One lever in an air gripper takes the piston's push, carries a jaw and turns a second lever the opposite way. Datum: its pivot axis, jaw up, second lever to the left.

- Pivot: 4 mm hardened pin, in a housing slot 3.08 mm wide.
- Input: a 3 mm pin moves level, 21.5 mm below the pivot, from 9.2 to 2.1 mm left of it, with up to 251 N. This must swing the jaw from 16.5° outward to 2.3° inward. The pin's pocket is 4.4 mm wide, its floor 25.8 mm down. The return spring, 15.8 mm across and centred at the pin's height, starts 5.9 mm to the right of the pin, moves with it and pushes back with up to 31 N.
- Output: the second lever pivots 14 mm to the left and has a notch 5.1 mm wide, open towards this pivot. The prong under the notch is 2.4 mm thick and ends 7.8 mm from its own pivot. Force there: 325 N.
- Jaw: slit 3.04 mm wide, ending 26.7 mm up; M4 screws 2 mm outward, at 11.5 and 22.8 mm; 58 N at 40 mm.
- 3 million cycles a year, greased, some dust; 800 levers a year.

Three loads meet in a plate that can be only 3 mm thick, so it is stainless steel 420, hardened after milling. Its loaded edges are then ground in one set-up with the pivot hole, because fork and tooth must keep their places relative to it.

The tail ends in a fork 3.05 mm wide. The prong that takes the air's push is 2.8 mm wide, and the one that only takes the return spring is 1.6 mm. The fork's round end lies about 0.6 mm beyond the pin's highest point, so the pin always works on straight flanks.

A single 5 mm round tooth, 7.1 mm from the pivot, drives the notch. Over 18.8° it moves only 2.3 mm, so more teeth are not needed. The tail is 5.1 mm wide at its narrow top, up to 10.3 mm above the pin, and sees 251 × 10.3 / (3 × 5.1² / 6) = 199 MPa. Under the tooth's neck the edge is cut back to make room for the other lever's prong.

The jaw sits on a 10 mm wide blade with two 4.2 mm holes.

The part in CadQuery (millimetres):

```python
"""Drive lever."""

import math
import cadquery as cq

BODY_L = 45
BORE_Z = 14.5
CAP_L = 6.9
PISTON_FRONT = 12.9
PISTON_GAP = 0.5  # between cap and piston, with the jaws open
DRIVE_PIN_D = 3
PIVOT_X = 7
PIVOT_Z = 36
PIVOT_D = 4
PIVOT_PLAY = 0.03
OPEN = 16.5  # each jaw leans out so far when open
SWING = 18.8  # from open to shut
LEVER_T = 3
BLADE_W = 10
BLADE_TOP = 26.5
BLADE_R = 0.6
BACK_U = 7  # the backs of lever and jaw are flush
TAPER_V = 12.5  # below this the back runs in toward the heel
TAPER_R = 20
HEEL_U = 5.8  # heel behind the pivot
HEEL_DROP = 7
HEEL_R = 4
BLEND_R = 5
SCREW_V = (11.5, 22.8)
LEVER_HOLE_D = 4.2
TAIL_L = 23.9  # forked tail
TAIL_TIP_R = 0.5
TAIL_ROOT = 12  # pivot to where the tail's straight edge begins
TAIL_ROOT_R = 4
TAIL_WAIST = 0.4  # there it has run in so far, to clear the spring
FORK_W = DRIVE_PIN_D + 0.05  # ground
FORK_ROOT = 20.3  # pivot to the centre of the slot's round end, which the pin never reaches
FORK_PUSH_W = 2.8  # the prong that takes the air's force
FORK_BACK_W = 1.6  # the prong that takes the spring's
TOOTH_D = 5  # tooth and notch between the levers
TOOTH_NECK = 3.7
TOOTH_ROOT_R = 2
RELIEF_X = -3.7  # room in the drive lever for the lower prong
INSIDE_R = 1.2  # a little over the radius of a 2 mm cutter


def turned(x, y, degrees):
    """The point (x, y), turned anticlockwise about the origin."""
    a = math.radians(degrees)
    return x * math.cos(a) - y * math.sin(a), x * math.sin(a) + y * math.cos(a)


PISTON_X = CAP_L + PISTON_GAP + PISTON_FRONT - BODY_L / 2  # the drive pin, with the jaws open
ARM = PIVOT_Z - BORE_Z
HALF = SWING / 2  # the levers are drawn at half stroke, where the fork is upright and the notch level
FORK_X = turned(PISTON_X - PIVOT_X, -ARM, HALF)[0]
TOOTH_X = -PIVOT_X / math.cos(math.radians(HALF))  # both levers lean alike at both ends of the stroke
INNER_U = BACK_U - BLADE_W
SCREW_U = BACK_U - BLADE_W / 2


def fillet_corner(sketch, x, y, radius):
    """Round the sketch's corner nearest to (x, y)."""
    corner = cq.selectors.NearestToPointSelector((x, y, 0))
    return sketch.reset().vertices(corner).fillet(radius).reset()


def rounded(corners):
    """A sketch through corners (x, y, radius), given anticlockwise."""
    points = [corner[:2] for corner in corners]
    face = cq.Sketch().polygon(points + points[:1])
    for x, y, radius in corners:
        if radius:
            face = fillet_corner(face, x, y, radius)
    return face


def on_blade(u, v):
    """A point of the finger, in a lever's own coordinates."""
    return turned(u, v, HALF - OPEN)


def inner_edge_at(y):
    """Where the blade's inner edge crosses the height y."""
    lean = math.radians(OPEN - HALF)
    return INNER_U / math.cos(lean) + y * math.tan(lean), y


def blade_corners():
    """What both levers share: from the heel up the back, and over the top to the inner edge."""
    return [(*on_blade(HEEL_U, -HEEL_DROP), HEEL_R), (*on_blade(BACK_U, TAPER_V), TAPER_R),
            (*on_blade(BACK_U, BLADE_TOP), BLADE_R), (*on_blade(INNER_U, BLADE_TOP), BLADE_R)]


def drive_lever_outline(fork_w=FORK_W):
    left, right = FORK_X - FORK_W / 2 - FORK_BACK_W, FORK_X + FORK_W / 2 + FORK_PUSH_W
    neck = TOOTH_NECK / 2
    outline = rounded(blade_corners() + [
        (*inner_edge_at(neck), INSIDE_R), (TOOTH_X, neck, 0), (TOOTH_X, -neck, 0), (RELIEF_X, -neck, TOOTH_ROOT_R),
        (left, -FORK_ROOT, BLEND_R), (left, -TAIL_L, TAIL_TIP_R), (right, -TAIL_L, TAIL_TIP_R),
        (right - TAIL_WAIST, -TAIL_ROOT, TAIL_ROOT_R)])
    outline = outline.push([(TOOTH_X, 0)]).circle(TOOTH_D / 2).reset().clean()
    throat = TOOTH_X + math.sqrt(TOOTH_D ** 2 - TOOTH_NECK ** 2) / 2
    for side in (1, -1):
        outline = fillet_corner(outline, throat, side * neck, INSIDE_R)
    outline = (
        outline.push([(FORK_X, -TAIL_L)])
        .slot(2 * (TAIL_L - FORK_ROOT), fork_w, angle=90, mode="s")
        .reset()
        .clean()
    )
    for side in (1, -1):
        outline = fillet_corner(outline, FORK_X + side * fork_w / 2, -TAIL_L, TAIL_TIP_R)
    return outline


outline = drive_lever_outline()

result = (
    cq.Workplane("XY")
    .placeSketch(outline)
    .extrude(LEVER_T)
    .moveTo(0, 0)
    .circle((PIVOT_D + PIVOT_PLAY) / 2)
    .cutBlind(LEVER_T)
    .pushPoints([on_blade(SCREW_U, v) for v in SCREW_V])
    .circle(LEVER_HOLE_D / 2)
    .cutBlind(LEVER_T)
)
```
